The body of a small snap clip for hanging a pocket tool from a strap; 100,000 a year.

Origin at the gate's hinge pin, with the shut gate along +x; it opens towards +y.
- Gate: 5.2 mm round, from x = -3 to 24. Its hinge slot is 2.2 mm wide and reaches x = 4.3. Its tip slot is 3.4 mm wide, with a floor on the line y = x - 22.2 that stops on the body.
- Hinge pin: 1.7 mm.
- A spring strut with a round nose of 0.75 mm radius presses on the body at (0.7, 2.5), from the direction of (5.6, 0), with 12 to 22 N. It rocks there as the gate swings.
- The gate's tip may arrive up to 1.5 mm out of line and must still close.
- A ring of 2 mm wire, 8.6 mm inside, stays on the hinge end.
- Straps up to 10 mm thick pass the open gate.
- Load 50 N, even with the gate open. Sweat and rain.

With the gate open, the spine carries the whole 50 N in bending, about 13 mm off the line of pull. Rod of 4.8 mm in 6061-T6 then sees 60 MPa. It is bent soft in one plane, to radii of 7 mm or more, then solution treated, aged and anodised.

Pressing both ends to 1.92 mm makes a tongue for the hinge slot and a nose for the tip slot. The tongue's flat is trimmed to 7 mm and the nose's to about 5 mm, and the tongue gets a 1.8 mm pin hole and a notch of 0.8 mm radius in which the strut rocks.

The nose is cut at 45 degrees to meet the slot's floor. It is bevelled at 30 degrees on both sides to a 0.3 mm ridge, so a gate up to 1.55 mm out of line lands on a slope and slides in. The open gate leaves 13 mm at the nose, but only 6 mm past its tip, so thicker straps must squash.

The part in CadQuery (millimetres):

```python
"""Carabiner body. Round rod, bent to a pear; both ends are pressed flat and trimmed, and the nose is bevelled."""

from math import cos, radians, sin, tan
import cadquery as cq

ROD_D = 4.8
LOOP_X, LOOP_R, LOOP_TURN, SPINE_ANGLE, SPINE_L = -13.7, 7.2, 205, 22, 18
NECK_R = 7  # the rod bends no tighter
CROWN_R, CROWN_TURN, HOOK_R, NOSE_ANGLE = 14.4, 94, 7, 55
FLAT_T, FLAT_W, TAPER_L = 0.4 * ROD_D, 1.96 * ROD_D, 1.2 * ROD_D  # the rod runs into each pressed end in a taper
FLAT_L, TRIM_W, TRIM_R, TRIM_NECK = 7, 7, 0.8, 5  # the flats as pressed, and their width, corners and tapers as trimmed
TONGUE_X, TONGUE_END, SHOULDER_X, NOSE_X, NOSE_R = -4, 2.2, -5.2, 20.3, 8
NOTCH_AT, NOTCH_R, NOTCH_FLANKS = (0.7, 2.5), 0.8, (-29, 36)  # the pusher rocks in this greased notch beside the rivet
GATE_TIP = 24
CATCH_Y = 1.8
NOSE_LAND, BEVEL_ANGLE = 0.3, 30  # the nose is bevelled to a ridge, which leads in a gate that is 1.5 out of line
BEVEL_FROM, BEVEL_TO, BEVEL_R = -7, 0.5, 0.3  # along the slope from the gate's tip, and the radius that the ridge runs out in
RIVET_D = 1.7
RIVET_PLAY = 0.1


def bend(line, heading, radius, turn):
    """Carry the line on in an arc; a positive turn is to the left."""
    chord, angle = 2 * radius * sin(radians(abs(turn) / 2)), radians(heading + turn / 2)
    return line.tangentArcPoint((chord * cos(angle), chord * sin(angle)))


def rod_line():
    """The carabiner's centre line, from the tongue's taper to the nose's."""
    line = cq.Workplane("XY").moveTo(TONGUE_X - TAPER_L, 0).lineTo(LOOP_X, 0)
    line = bend(line, 180, LOOP_R, -LOOP_TURN)
    line = bend(line, 180 - LOOP_TURN, NECK_R, LOOP_TURN - 180 + SPINE_ANGLE)
    line = line.polarLine(SPINE_L, SPINE_ANGLE)
    line = bend(line, SPINE_ANGLE, CROWN_R, -CROWN_TURN)
    line = bend(line, SPINE_ANGLE - CROWN_TURN, HOOK_R, CROWN_TURN + NOSE_ANGLE - SPINE_ANGLE - 180)
    run = line.val()
    return line, cq.Plane(run.endPoint(), xDir=(0, 0, 1), normal=run.tangentAt(1))


def round_corner(blank, corner, radius):
    """Round the upright edge of a blank that stands at this corner."""
    return blank.edges(cq.selectors.NearestToPointSelector((*corner, 0))).fillet(radius)


def tongue_edge():
    """Clockwise from the inner side of the taper, round the notch and the rivet, to the outer side."""
    w, neck, (low, high) = TRIM_W / 2, TRIM_NECK / 2, NOTCH_FLANKS
    shoulder = [(TONGUE_X - TAPER_L, neck), (SHOULDER_X - (w - neck), neck), (SHOULDER_X, w)]
    outer = [(x, -y) for x, y in shoulder[::-1]]
    notch = [
        (NOTCH_AT[0] + NOTCH_R * cos(radians(a)), NOTCH_AT[1] + NOTCH_R * sin(radians(a)))
        for a in (90 + high, 180 + (low + high) / 2, 270 + low)
    ]
    flank_y = notch[2][1] + (TONGUE_END - notch[2][0]) * tan(radians(low))
    blank = (
        cq.Workplane("XY", origin=(0, 0, -ROD_D))
        .polyline([*shoulder, (notch[0][0], w), notch[0]])
        .threePointArc(notch[1], notch[2])
        .lineTo(TONGUE_END, flank_y)
        .lineTo(TONGUE_END, -w)
        .lineTo(*outer[0])
        .lineTo(*outer[1])
        .lineTo(*outer[2])
        .close()
        .extrude(2 * ROD_D)
    )
    for corner in (*shoulder[1:], (TONGUE_END, -w), *outer[:2]):
        blank = round_corner(blank, corner, TRIM_R)
    return blank


def nose_edge():
    """Clockwise from the outer side of the taper, along the slope that the gate shuts on, to the inner side."""
    w, slope, drop = TRIM_W / 2, tan(radians(NOSE_ANGLE)), GATE_TIP - CATCH_Y
    end = rod_line()[1]
    inner, outer = (end.toWorldCoords((0, s * TRIM_NECK / 2, 0)) for s in (1, -1))
    root = (inner.x * slope - inner.y - drop) / (slope - 1)
    corners = [(outer.x - (outer.y + w) / slope, -w), (NOSE_X, -w), (NOSE_X, NOSE_X - drop), (root, root - drop)]
    blank = (
        cq.Workplane("XY", origin=(0, 0, -ROD_D))
        .polyline([(outer.x, outer.y), *corners, (inner.x, inner.y)])
        .close()
        .extrude(2 * ROD_D)
    )
    for corner, radius in zip(corners, [NOSE_R, TRIM_R, TRIM_R, NOSE_R]):
        blank = round_corner(blank, corner, radius)
    return blank


def bevel_line():
    """The ends of the bevels' axis, beside the nose's slope."""
    slope = cq.Plane((GATE_TIP, CATCH_Y, 0), xDir=(1, 1, 0), normal=(0, 0, 1))
    return [slope.toWorldCoords((along, BEVEL_R, 0)) for along in (BEVEL_FROM, BEVEL_TO)]


line, nose_end = rod_line()
tongue_end = cq.Plane((TONGUE_X - TAPER_L, 0, 0), xDir=(0, 0, 1), normal=(1, 0, 0))
body = cq.Workplane(tongue_end).circle(ROD_D / 2).sweep(line)

rod = cq.Sketch().rect(ROD_D, ROD_D).vertices().fillet(0.49 * ROD_D)
flat = cq.Sketch().rect(FLAT_T, FLAT_W).vertices().fillet(0.1)
for end, edge in ((tongue_end, tongue_edge()), (nose_end, nose_edge())):
    pressed = (
        cq.Workplane(end)
        .placeSketch(
            rod,
            flat.moved(cq.Location(cq.Vector(0, 0, TAPER_L))),
            flat.moved(cq.Location(cq.Vector(0, 0, TAPER_L + FLAT_L))),
        )
        .loft(ruled=True)
    )
    body = body.union(pressed.intersect(edge))

first, last = bevel_line()
middle = (first + last) * 0.5
bevel = (
    cq.Workplane(cq.Plane((middle.x, middle.y, NOSE_LAND / 2), xDir=last - first, normal=(0, 0, 1)))
    .slot2D((last - first).Length + 2 * BEVEL_R, 2 * BEVEL_R)
    .extrude(ROD_D, taper=BEVEL_ANGLE - 90)
)
body = body.cut(bevel).cut(bevel.mirror("XY"))
body = body.cut(cq.Workplane("XY").cylinder(2 * ROD_D, (RIVET_D + RIVET_PLAY) / 2))

result = body
```
